Please mount a small winch on the floor of a show cart; two a year. Its line goes straight up and can pull 110 N.

Datum: the motor's front face is y = 0, its axis is x = 0, the floor z = 0. The motor lies at +y: 56 mm across, 180 long, 2.1 kg, with a 32 mm pilot and four M5 threads on a 45 mm circle at 45°. The height of its axis is yours. The drum is on the shaft from y = -11.5 to -41.5, with 70 mm flanges. The line leaves it at x = 26, between y = -15.5 and -37.5, usually near -26.5.

The floor is 15 mm plywood, free to drill, and reachable from below. A panel stands at x = 73.5. Stage hands reach in here, so fingers must be kept from the drum's top. The motor, and then the drum, are fitted after the bracket is bolted down.

One strip of 3.04 mm aluminium, 76 mm wide, is laser-cut and bent twice to a C: foot, motor plate and roof. The foot runs under the drum, so the line pulls between the bolts over nearly all its travel. Their rows are at y = -19 and -58, either side of the line's usual place.

The axis is 46 mm up, which leaves 8 mm between flange and foot. The roof clears the flange by 4 mm and covers the drum's full length. An 8 x 24 mm slot lets the line out over its whole travel. Two bolts lie beneath the roof; the key reaches one through that slot and the other through a 6.6 mm hole.

The strip runs from x = -38 to 38, 3 mm past the flanges at each side, so that a flat cover can close on its edges; a 66 mm strip, from x = -28, would end 7 mm short of the flange's side. The roof alone doesn't keep fingers out: at each side 19 mm stay open between its edge and the flange, enough for the turning drum to draw a finger in.

I therefore ask the cart's designer for a cover of 1.5 mm aluminium, about 80 x 48 x 88 mm, screwed on after the drum. It must close both sides and the open end from roof to foot, with no gap over 4 mm. Its sides lap the strip's edges, and a lip on its end, 40 mm wide and 12 mm deep, lies on the roof, which has two M3 threads for it at x = -14 and 14, y = -40. M3 x 6 screws stay clear of the drum. Cables must keep beyond x = -42. The winch mustn't run without this cover.

The worst place is the motor plate at its lower screws, with the line at the drum's far end. The line gives 110 N x 36 mm and the motor 20 N x 91 mm, together about 5,800 N·mm. The pilot hole takes 5.5 mm of that line too. On the 59.5 x 3.04 mm left beside the holes that is 63 MPa, about a third of the yield of 5052-H32.

CAD program (FreeCAD, mm):

```python
"""Winch bracket."""

import math
import FreeCAD as App
import Part
from FreeCAD import Vector

SHEET = 3.04
MOTOR_PILOT = 32
MOTOR_CIRCLE = 45
MOTOR_COLLAR = 11.5
DRUM_D, DRUM_FLANGE, DRUM_ROOM, DRUM_CHEEK, LINE = 50, 70, 22, 4, 2
WINCH_RISE = 46
WINCH_FOOT = 70
WINCH_BOLTS = [(x, y) for x in (2, (DRUM_D + LINE) / 2) for y in (-19, -58)]  # a row each side of the line, so that its pull has no lever
COVER_SCREWS, COVER_CORE = [(-14, -40), (14, -40)], 2.5  # M3, for the cover that closes the sides and the open end
CLEAR = {2: 2.4, 2.2: 2.6, 2.5: 2.9, 2.9: 3.4, 3: 3.4, 4: 4.5, 5: 5.5, 6: 6.6}


def polar(radius, degrees):
    return (radius * math.cos(math.radians(degrees)), radius * math.sin(math.radians(degrees)))


def pegs(places, d, low, high):
    """A round boss or hole along the Z of each place."""
    return [Part.makeCylinder(d / 2, high - low, place + Vector(0, 0, low)) for place in places]


def slot(x, y0, y1, radius, low, high):
    """A slot along Y, between the centres y0 < y1 of its round ends."""
    a, b = Vector(x + radius, y0, low), Vector(x + radius, y1, low)
    c, d = Vector(x - radius, y1, low), Vector(x - radius, y0, low)
    edges = [
        Part.LineSegment(a, b).toShape(),
        Part.Arc(b, Vector(x, y1 + radius, low), c).toShape(),
        Part.LineSegment(c, d).toShape(),
        Part.Arc(d, Vector(x, y0 - radius, low), a).toShape(),
    ]
    return Part.Face(Part.Wire(edges)).extrude(Vector(0, 0, high - low))


def round_bends(shape, corners, radius):
    """Fillet the edges along X that pass through corners (y, z)."""
    chosen = [
        e for e in shape.Edges
        if e.BoundBox.XLength > 1
        and any(math.hypot(e.CenterOfMass.y - y, e.CenterOfMass.z - z) < 1e-4 for y, z in corners)
    ]
    return shape.makeFillet(radius, chosen)


MOTOR_SCREWS = [Vector(*polar(MOTOR_CIRCLE / 2, turn), SHEET) for turn in (45, 135, 225, 315)]


def motor_holes(at):
    holes = pegs([Vector(0, 0, 0)], MOTOR_PILOT + 0.3, -1, SHEET + 1)
    holes += pegs(MOTOR_SCREWS, CLEAR[5], -SHEET - 1, 1)
    return [hole.transformed(at.toMatrix()) for hole in holes]


MOTOR_ON_WINCH = App.Placement(Vector(0, 0, WINCH_RISE), App.Rotation(Vector(1, 0, 0), 90))


def make_winch_bracket():
    roof, line = WINCH_RISE + DRUM_FLANGE / 2 + 4, (DRUM_D + LINE) / 2
    top, end = roof + SHEET, -MOTOR_COLLAR - DRUM_LONG - 5

    # its foot lies under the drum, and its roof over it
    section = [
        (-WINCH_FOOT, 0), (0, 0), (0, top), (end, top),
        (end, roof), (-SHEET, roof), (-SHEET, SHEET), (-WINCH_FOOT, SHEET),
    ]
    points = [Vector(-38, y, z) for y, z in section]
    bracket = Part.Face(Part.makePolygon(points + points[:1])).extrude(Vector(76, 0, 0))

    # square bends with an inner radius of one thickness
    bracket = round_bends(bracket, [(0, 0), (0, top)], 2 * SHEET)
    bracket = round_bends(bracket, [(-SHEET, roof), (-SHEET, SHEET)], SHEET)

    holes = pegs([Vector(*WINCH_BOLTS[0], 0)], CLEAR[6], roof - 1, top + 1)  # the key reaches one bolt through here, and one through the line's slot
    holes.append(slot(line, DRUM_CHEEK + 3 - MOTOR_COLLAR - DRUM_LONG, -MOTOR_COLLAR - DRUM_CHEEK - 3, 4, roof - 1, top + 1))
    holes += motor_holes(MOTOR_ON_WINCH)
    holes += pegs([Vector(*bolt, 0) for bolt in WINCH_BOLTS], CLEAR[5], -1, SHEET + 1)
    holes += pegs([Vector(*screw, 0) for screw in COVER_SCREWS], COVER_CORE, roof - 1, top + 1)  # to be tapped M3
    return bracket.cut(holes)


DRUM_LONG = DRUM_ROOM + 2 * DRUM_CHEEK

result = make_winch_bracket()
Part.show(result)
```
